A flight board with a gyro must be kept from the 390 Hz shake of four hovering rotors, and one of these sits at each of its corners. The 1.2 mm thick board ends there in an open fork with a 3 mm round seat and a 2.6 mm mouth; an M2 × 10 screw with a nylon thread lock patch passes through, its head on one side, into a 3 mm long threaded insert whose face is the datum, with a hole 3.9 mm deep behind it. The board's near face is to stand 1.6 mm from that datum, and 20,000 are needed a year.

The part must be soft and stay so when the board is warm, so I choose silicone of 10 Shore A, compression moulded. It is a grommet 4.4 mm across with a groove 1.2 mm wide and 3 mm in diameter for the board. That 3 mm core is wider than the fork's 2.6 mm mouth, so it squeezes in and stays while the board is handled.

The collar toward the datum is 1.6 mm thick and sets the board's distance. The other side is 3.8 mm long, which makes 6.6 mm in all. That leaves 3.4 mm of the screw beyond the datum: through the whole insert, and 0.5 mm short of the hole's end.

The bore is 2 mm, close on the screw, with 0.5 mm of silicone between screw and board at the groove. The mould parts at the groove, and the soft collar strips out of it.

The drawing gives the hardness, as a harder part can make the shake worse. The fork bears on 6.1 mm² of each flank of the groove, so the usual 40 Shore A, at 1.7 MPa, would give 1.7 × 6.1 × (1/1.6 + 1/3.8) = 9.2 N/mm at each corner, and a board of some 6 g with its parts, by my estimate, would ring at about 395 Hz, right on the hover. At 10 Shore A, about 0.4 MPa, each corner has 2.2 N/mm: that brings the board down to about 190 Hz and lets through about a third of the shake. The screw is turned only until its head touches, so that the collar keeps its 1.6 mm, and its patch holds it there.

The model, in build123d:

```python
"""Damper. M2 x 6.6 grommet; its groove takes the board's fork.

z = 0 is the end under the screw's head; the end on the datum, the insert's face, is at z = 6.6.
Silicone, 10 Shore A: at 40 the board would ring at the hover's 390 Hz.
"""

from build123d import *

BOARD_T = 1.2
FORK_D = 3
DAMPER_L, DAMPER_D, DAMPER_COLLAR = 6.6, 4.4, 1.6


def turned(points):
    """The solid of a profile of (radius, z) about Z."""
    with BuildPart() as part:
        with BuildSketch(Plane.XZ):
            Polygon(*points, align=None)
        revolve(axis=Axis.Z)
    return part.part


r, groove = DAMPER_D / 2, DAMPER_L - DAMPER_COLLAR
with BuildPart() as damper:
    add(turned([(1, 0), (r - 0.3, 0), (r, 0.3), (r, groove - BOARD_T), (FORK_D / 2, groove - BOARD_T), (FORK_D / 2, groove), (r, groove), (r, DAMPER_L - 0.3), (r - 0.3, DAMPER_L), (1, DAMPER_L)]))

result = damper.part
```
